- The target that tells inductive switches that a moving saddle has reached the end of its travel.
- It sits on the flat top of an 80 mm square steel tube with 4 mm wall and 8 mm corner radii.
- M12 switches with a 4 mm range pass lengthwise over the tube's centre line. Their faces are 12 mm above the tube.
- The limit switch must stay on for another 53 mm after it trips, until the shock absorber is fully in.
- The tube itself must not trigger the switches.
- No load except vibration; wood dust and some oil.
- 120 needed each year.

The switches need steel about 2 mm from their faces, and the tube stays 12 mm away, three times their range. The flag therefore fills the difference: a block 10 mm thick, sawn from S235 flat bar, drilled in a jig and zinc plated.

It is 80 mm long, so a 12 mm switch that trips at one edge is still fully over steel 53 mm later.

Across the tube the block is 35 mm wide but set 6 mm off the centre line. That leaves 11.5 mm on one side, enough to cover the switch's 6 mm radius, and puts two M4 screw holes 17 mm out on the other. The offset matters: an M4 button head stands 2.2 mm high, more than the 2 mm gap. Out there the switch passes it with about 7 mm to spare.

CAD program (CadQuery, mm):

```python
"""X flag. The switches pass over y = 0, beside the screws."""

import cadquery as cq

FLAG_L, FLAG_W, FLAG_OFFSET, FLAG_BOLTS = 80, 35, 6, (50, 17)
FLAG_T = {"X": 10, "Y": 3}  # the steel tube stays three sensing ranges from the X switches
CLEARANCE = {3: 3.4, 4: 4.5, 5: 5.5, 6: 6.6, 8: 9, 10: 11}  # ISO 273 medium
BOTH = (-1, 1)

flag = (
    cq.Workplane("XY")
    .center(0, FLAG_OFFSET)
    .box(FLAG_L, FLAG_W, FLAG_T["X"], centered=(True, True, False))
    .faces(">Z")
    .workplane(origin=(0, 0, 0))
    .pushPoints([(s * FLAG_BOLTS[0] / 2, FLAG_BOLTS[1]) for s in BOTH])
    .hole(CLEARANCE[4])
)

result = flag
```
